Four legs carry a 14.2 kg washing aircraft on two skids. Each leans inward by 20° and plugs into 20 mm sockets at both ends. Measured along the leg from the skid's axis, the lower socket's floor is at 12.5 mm and the upper one's at 462.5 mm, with M3 cross bolts at 30 and 445 mm, level and parallel to the skid. A brace clamps round the leg at 201 to 205 mm and a tray at 298 mm; both must slide on from an end. A hard landing puts 210 N straight up into the foot. The legs stand in wash water, and 240 are needed a year.

Clamps that slide on and sockets at both ends call for a plain round tube with nothing added. Stock 6061-T6 tube, 20 mm outside and 17.6 mm inside, is sawn to 450 mm, drilled in a jig and anodised against the wet.

The foot stands 205 × sin 20° = 70 mm outboard of the brace, the first sideways support. Landing therefore bends the tube there with 210 N × 70 mm = 14.7 N m. Divided by a section modulus of 314 mm³, that is 47 MPa, against about 240 MPa yield, so the 1.2 mm wall is enough.

The only holes are 3.4 mm, through both walls, 17.5 mm from each end. They run parallel to the skid, so they lie on the neutral axis of that bending. Both ends are the same, and the leg cannot be fitted upside down.

The model, in FreeCAD:

```python
"""Leg, along +x from its lower end, which sits 12.5 mm up the leg from the skid's axis."""

import FreeCAD as App
import Part
from FreeCAD import Vector

CLEAR = {3: 3.4, 4: 4.5, 5: 5.5}  # clearance holes
LEG_D = 20
LEG_BORE = 17.6
LEG_L = 450
LEG_HOLE = 17.5


def leg_holes():
    return [(x, Vector(0, 1, 0), CLEAR[3]) for x in (LEG_HOLE, LEG_L - LEG_HOLE)]


d = LEG_D
bore = LEG_BORE
length = LEG_L
holes = leg_holes()

part = Part.makeCylinder(d / 2, length, Vector(0, 0, 0), Vector(1, 0, 0))
part = part.cut(Part.makeCylinder(bore / 2, length, Vector(0, 0, 0), Vector(1, 0, 0)))
for x, way, hole in holes:
    part = part.cut(Part.makeCylinder(hole / 2, 2 * d, Vector(x, 0, 0) - way * d, way))

result = part
Part.show(result)
```
